Staff open this door daily to take out a fat box through an opening in a tank's front wall. From the tank's left end and the kitchen floor, the opening runs from 16 to 172 mm across and from 105 to 335 up. Two barrel hinges, 188 mm apart, have their axis 4.5 mm from the left end and 5.5 in front of the wall. A 25 N pot magnet, 16 across and 12 mm long with its stud's flange, sits inside the door at 193 across and meets a 1.5 mm strike on the wall. Staff pull the door by a tab welded to its front, 155 to 183 across, 48 high and standing 20 out. Controls begin at 217 across and the lid's seat is at 362 up. It need not seal. Production is 1,500 a year, for a greasy, often washed kitchen.

A large, light door has to stay flat and hide a magnet. I fold it as a shallow tray from 1.5 mm 304, 195 wide and 269 high, with the four corners welded and dressed. The flanges stiffen all edges, so thin sheet is enough.

The depth comes from the magnet. The sheet (1.5), magnet and flange (12) and strike (1.5) stack to 15 mm from the wall; a 14 mm tray then closes with a 1 mm gap, and its edges never rub on the wall.

The door spans 10 to 205 across and 80 to 349 up. It overlaps the opening by 6 mm at the hinge side and 33 at the other, where the magnet needs the room, and stays 12 mm short of the controls. The flanges meet corner to corner with a 0.2 mm gap for the weld.

The part in FreeCAD (millimetres):

```python
"""Oil door, lying on its outer face: the origin is the middle of that face, x runs across the door, y along its height and z toward the tank."""

import FreeCAD as App
import Part
from FreeCAD import Vector

T, BEND_R, SEAM = 1.5, 1.5, 0.2  # thickness, inside radius, gap left for a weld
EDGE = T + BEND_R
DOOR_W = 195
DOOR_H = 269
DOOR_D = 14

length = DOOR_W
width = DOOR_H
height = DOOR_D


def rounded_block(span, run, bottom, radius):
    """Block from bottom up to the full height, with its two lower edges along y rounded."""
    block = Part.makeBox(span, run, height - bottom, Vector(-span / 2, -run / 2, bottom))
    edges = [
        e for e in block.Edges
        if e.BoundBox.ZMax < bottom + 0.1 and e.BoundBox.YLength > 1
    ]
    return block.makeFillet(radius, edges)


def folded(span, run):
    """Sheet bent up at both ends of the span, with its upright walls run on to the weld seams."""
    half = span / 2
    sheet_run = run - 2 * EDGE
    sheet = rounded_block(span, sheet_run, 0, EDGE).cut(
        rounded_block(span - 2 * T, sheet_run, T, BEND_R)
    )
    wall_run = run - 2 * (T + SEAM)
    walls = [
        Part.makeBox(T, wall_run, height - EDGE, Vector(x, -wall_run / 2, EDGE))
        for x in (-half, half - T)
    ]
    return sheet.multiFuse(walls).removeSplitter()


sides = folded(length, width)
ends = folded(width, length).rotated(Vector(0, 0, 0), Vector(0, 0, 1), 90)

result = sides.fuse(ends).removeSplitter()
Part.show(result)
```
